Please design the deck of a small indoor robot base. It joins four wheel drives and carries up to 10 kg, centred on top. A wheel can bend it by 7,500 N mm at the inner screws of its drive's 50 mm wide foot.

Measure from its centre, x to the right, y to the rear. The drives hang from M5 screws at x ±58 and ±88, y ±110 and ±140. Also hung below, all by screws from above:
- controller, M3: (−85.5, 2), (−7.5, 9), (−77, −55), (−7.5, −56.5)
- battery strap, M3: (23.5, 0), (91.5, 0)
- switch bracket, M4: (−41, 36), (−41, 87)

Turning wheel bolts reach in to x ±111.7, and the wheels end at y ±175. The customer wants at least 250 × 180 mm of top, and a few spare holes for M3 and M4 screws. We need 500 a year.

A flat plate with holes meets every interface here, so it is laser cut from 5052-H32 sheet. That needs no tool at 500 a year. It is then powder coated.

The thickness comes from sag. With 98 N in the middle of the 220 mm between the inner drive screws, 2.5 mm sheet sags 1.2 mm, and the stress is about 27 N/mm². At 1.5 mm it would sag 5.5 mm. At a drive's foot, 7,500 / 41 gives 183 N/mm² if the bending does not spread, so that place needs a load test.

The outline is 300 × 200 mm. That leaves 10 mm beyond the outermost screw centres lengthwise, 8.5 mm sideways, and 11.7 mm to the turning bolts. Corners are rounded to 2 mm.

Screw holes are 5.5, 4.5 and 3.4 mm, so the screws still pass after coating. Five holes of 3.2 mm and two of 5 mm are spare, for M3 and M4.

The model, in CadQuery:

```python
"""Deck."""

import cadquery as cq

WHEELBASE = 250
DECK_W, DECK_L, DECK_T, DECK_R = 200, 300, 2.5, 2
CLEAR = {3: 3.4, 4: 4.5, 5: 5.5}  # clearance holes, ISO 273 medium
FOOT_PITCH, FOOT_MARGIN = 30, 12  # four M5 at each corner
FOOT_X = DECK_W / 2 - FOOT_MARGIN - FOOT_PITCH / 2
BOARD_SCREWS = [(-85.5, 2), (-7.5, 9), (-77, -55), (-7.5, -56.5)]
SPARE_HOLES = {3.2: [(-81.5, 12), (4.5, 9), (-26.5, -12), (-81.5, -66), (4.5, -63.5)], 5: [(62, 40.5), (62, -38)]}
STRAP_AT = (57.5, 0)
STRAP_PITCH = 68
PANEL_AT, PANEL_SCREW_PITCH = (-41, 61.5), 51
CORNERS = {"front left": (-1, -1), "front right": (1, -1), "rear left": (-1, 1), "rear right": (1, 1)}


def grid(dx, dy, at=(0, 0)):
    return [(at[0] + i * dx / 2, at[1] + j * dy / 2) for i in (-1, 1) for j in (-1, 1)]


FOOT_SCREWS = [p for side, end in CORNERS.values() for p in grid(FOOT_PITCH, FOOT_PITCH, (side * FOOT_X, end * WHEELBASE / 2))]
STRAP_SCREWS = [(STRAP_AT[0] + i * STRAP_PITCH / 2, STRAP_AT[1]) for i in (-1, 1)]
PANEL_SCREWS = [(PANEL_AT[0], PANEL_AT[1] + i * PANEL_SCREW_PITCH / 2) for i in (-1, 1)]

deck = cq.Workplane("XY").box(DECK_W, DECK_L, DECK_T, centered=(True, True, False)).edges("|Z").fillet(DECK_R)
for d, places in [(CLEAR[5], FOOT_SCREWS), (CLEAR[4], PANEL_SCREWS), (CLEAR[3], BOARD_SCREWS + STRAP_SCREWS), *SPARE_HOLES.items()]:
    deck = deck.cut(cq.Workplane("XY").pushPoints(places).circle(d / 2).extrude(DECK_T))

result = deck
```
